- Welded under an AGV's steel lifting deck, where the deck rests on one of four lifting posts.
- Datum: the post's axis.
- Below: a rubber cushion, 62 mm outside, 32 mm bore, 5 mm thick, lying on a steel plate.
- Two shoulder screws stand in that plate, 36 mm each side of the axis. Shoulders are 8 mm thick and 20 mm long; under each head goes a washer 16 mm across and 1.6 thick.
- The deck has 20 mm holes over both screws and a greasing hole on the axis.
- The post must be free to shift 1 mm sideways.
- One deck rib, 28° off the screws' line, passes 43 mm from the axis; another, square to it, passes at 53 mm.
- Load: 4.7 kN down; 300 N on each screw when hoisted.
- 800 a year.

The screws' shoulders set the thickness. Of their 20 mm the cushion takes 5 and the washer 1.6. A 12.7 mm plate leaves 0.7 mm of play, so the screws carry nothing until the deck is hoisted.

The middle is a 66 mm disc, 2 mm wider all round than the cushion. It backs all of the rubber but two nicks at the rim, 0.5 mm deep and about 4 mm long, where the screws' holes cut in. Its 32 mm eye matches the cushion's bore and leaves the greasing path open. Over that ring, 4.7 kN presses the rubber with about 2.1 MPa.

Two ears, 32 mm wide, reach out to the screws and clear both ribs. Their holes are 11 mm for the 8 mm shoulders, which gives 1.5 mm of shift each way, and the 16 mm washers still bridge them. I cut the pad from S355 by laser; it is welded and coated with the deck.

The model, in OpenSCAD:

```openscad
// Post pad.

$fn = 96;

THICK = 12.7;
POST_PAD = 66;
POST_EYE = 32;
TIE_R = 36;
TIE_HOLE = 11;
PAD_EAR = 32;

TIES = [[-TIE_R, 0], [TIE_R, 0]];  // the two shoulder screws

// Round holes through the pad.
module pierce(d, spots) {
    for (s = spots)
        translate(s) circle(d = d);
}

linear_extrude(height = THICK)
    difference() {
        union() {
            circle(d = POST_PAD);
            hull()
                for (t = TIES)
                    translate(t) circle(d = PAD_EAR);
        }
        pierce(POST_EYE, [[0, 0]]);
        pierce(TIE_HOLE, TIES);
    }
```
